Design the pinion that drives one rotor of a toy quadcopter. It goes on a motor shaft of 1 mm, knurled, which stands 4.2 mm out of the motor's end face; a boss on that face takes up the first 0.3 mm. It drives an acetal gear of 60 teeth, module 0.4, 20° pressure angle, no profile shift, at 13.95 mm between centres. The gear's teeth are 0.08 mm thinner than standard at the pitch circle, which gives the pair its backlash. The gear's teeth lie from 1.1 to 3.5 mm below the motor's face and float by 0.2 mm either way. The rotor turns at up to 6,300 rpm while the motor turns at 42,000, with 1.1 mN m on the pinion. The gears run in an open pod, greased once at most. The shop moulds no wall under 0.9 mm. We need 800,000 a year.

42,000 over 6,300 rpm is 6.67, so against 60 teeth the pinion has 9. A wheel that small would be undercut at the root, and its root circle would be only 2.6 mm. I shift the profile outward by 0.4 module. That reduces the undercut, brings the root to 2.9 mm and leaves 0.98 mm of plastic round the bore. The tip circle is 4.7 mm, 0.1 mm clear of the gear's root at the given centres.

Polyamide runs well against acetal with little grease, and the tooth force is small: 1.1 / 1.8 = 0.6 N. Moulding forms teeth and bore in one shot.

The pinion is 3.4 mm long and covers the gear's 2.4 mm with 0.5 mm over at each end, so the float never takes a tooth out of full contact. The bore is 0.96 mm, a press fit on the knurl, with a lead-in at the motor's end.

The part in CadQuery (millimetres):

```python
"""Pinion. z = 0 is its end away from the motor, 4 mm from the motor's end face; +z points to the motor."""

import math
import cadquery as cq

MODULE = 0.4
PRESSURE_ANGLE = 20
PINION_TEETH = 9
PINION_SHIFT = 0.4
PINION_TIP = 4.7
PINION_WIDTH = 3.4
PINION_BORE = 0.96
LEAD_IN = 0.2


def polar(radius, angle):
    return radius * math.cos(math.radians(angle)), radius * math.sin(math.radians(angle))


def tan(angle):
    return math.tan(math.radians(angle))


def teeth(count, shift, tip):
    """The outline of an involute spur wheel, with a tooth on +x."""
    pitch = MODULE * count / 2
    base, root = pitch * math.cos(math.radians(PRESSURE_ANGLE)), pitch + MODULE * (shift - 1.25)
    involute = lambda r: math.tan(a := math.acos(min(base / r, 1))) - a
    half = MODULE * (math.pi / 2 + 2 * shift * tan(PRESSURE_ANGLE)) / (2 * pitch)
    flank = lambda r: math.degrees(half + involute(pitch) - involute(r))
    start = max(base, root)
    middle = (start + tip) / 2
    step = 360 / count
    outline = cq.Workplane("XY").moveTo(*polar(root, -flank(start)))
    for k in range(count):
        at = k * step
        if root < base:
            outline = outline.lineTo(*polar(base, at - flank(base)))
        outline = (
            outline
            .threePointArc(polar(middle, at - flank(middle)), polar(tip, at - flank(tip)))
            .threePointArc(polar(tip, at), polar(tip, at + flank(tip)))
            .threePointArc(polar(middle, at + flank(middle)), polar(start, at + flank(start)))
        )
        if root < base:
            outline = outline.lineTo(*polar(root, at + flank(base)))
        outline = outline.threePointArc(polar(root, at + step / 2), polar(root, at + step - flank(start)))
    return outline.close()


result = (
    teeth(PINION_TEETH, PINION_SHIFT, PINION_TIP / 2)
    .extrude(PINION_WIDTH)
    .faces(">Z")
    .workplane()
    .cskHole(PINION_BORE, PINION_BORE + 2 * LEAD_IN, 90)  # the bore goes right through, with a lead-in at the mouth
)
```
